This conductor carries up to 200 A of neutral current from a busway stab to a cable lug inside a switch box. Datum: centre of the stab where it crosses the outer face of the box's back; x across, y toward the line end, z into the box.

Two spring fingers, 24 mm wide, are riveted to its sides there by 4 mm rivets at z = 8 and 20. Two insulators with M6 threads carry it, their tops at z = 55, x = −21, y = −46 and −212. The lug lies on top, 32 mm wide, bolted at y = −212 and −248, and its block ends at y = −263. The stab passes through a sleeve 34 mm wide in y. Indoors; 1,200 a year.

One piece from stab to lug avoids a bolted joint in the neutral. It is 5 mm ETP copper, laser cut, bent once, drilled and silver plated.

The upright leg is 30 mm wide, which leaves 2 mm to each side of the sleeve and room for the 24 mm fingers. It ends level with the box's back; the fingers go on from there.

The long run is 25 x 5 mm. It carries 200 / 125 = 1.6 A/mm², or 2.2 beside the 6.6 mm bolt holes. It is 278 mm long, so it ends flush with the lug's block and supports the lug along its full length. One insulator stands directly under the lug's first bolt.

The bend has a 5 mm inside radius, equal to the thickness. The long run starts 1 mm clear of it, so the flat is not distorted.

The part in FreeCAD (millimetres):

```python
"""Neutral bar. The solid's z = 0 is the underside of the long run, 55 above the brief's datum; its x and y are the brief's.

BACK, PAN and the constants ending in _X or _Y count from the box's middle, 50 outside its back.
"""

from math import cos, radians, sin

import FreeCAD as App
import Part
from FreeCAD import Vector

COPPER = 5
M6_CLEAR = 6.6
BACK = 50  # outer face of the box's back, the brief's z = 0
PITCH = 62
NEUTRAL_X = -1.5 * PITCH
PAN = BACK + 25
AXIS_Y = 120
STAB_Y = AXIS_Y + 71
STRAP_W = 30
STAB_RIVETS = (8, 20)
STAB_HOLE = 4.1
FUSE_HOLES = 111
LINE_STUD_Y = 90
LOAD_STUD_Y = LINE_STUD_Y - FUSE_HOLES
LUG_BLOCK = 30
LUG_SCREW = -36
POST_H, POSTS_Y, LINK_X = 30, (LOAD_STUD_Y, 145), NEUTRAL_X - 21


def bent(x, low, t, start, end):
    """A strip bent down from z = t at x = 0, from start to end along y; inside radius t."""
    m = t / 2
    centre = Vector(-m - t, start, -t)

    def on_bend(radius, angle):
        a = radians(angle)
        return centre + Vector(radius * cos(a), 0, radius * sin(a))

    def bend(radius, first, last):
        return Part.Arc(on_bend(radius, first), on_bend(radius, 45), on_bend(radius, last)).toShape()

    top = Part.makePolygon([on_bend(t, 90), Vector(x, start, 0), Vector(x, start, t), on_bend(2 * t, 90)])
    leg = Part.makePolygon([on_bend(2 * t, 0), Vector(m, start, low), Vector(-m, start, low), on_bend(t, 0)])
    profile = Part.Wire(top.Edges + [bend(2 * t, 90, 0)] + leg.Edges + [bend(t, 0, 90)])
    return Part.Face(profile).extrude(Vector(0, end - start, 0))


x, low = LINK_X - NEUTRAL_X, BACK - PAN - POST_H
length = STAB_Y + STRAP_W / 2 - (LOAD_STUD_Y + LUG_SCREW - LUG_BLOCK / 2)

bar = bent(x, low, COPPER, -STRAP_W / 2, STRAP_W / 2)
bar = bar.fuse(Part.makeBox(25, length, COPPER, Vector(x - 25 / 2, STRAP_W / 2 - length, 0)))
bar = bar.removeSplitter()

holes = [
    Part.makeCylinder(M6_CLEAR / 2, COPPER + 2, Vector(x, y - STAB_Y, -1))
    for y in (*POSTS_Y, LOAD_STUD_Y + LUG_SCREW)
]
holes += [
    Part.makeCylinder(STAB_HOLE / 2, COPPER + 2, Vector(-COPPER / 2 - 1, 0, low + z), Vector(1, 0, 0))
    for z in STAB_RIVETS
]

result = bar.cut(holes)
Part.show(result)
```
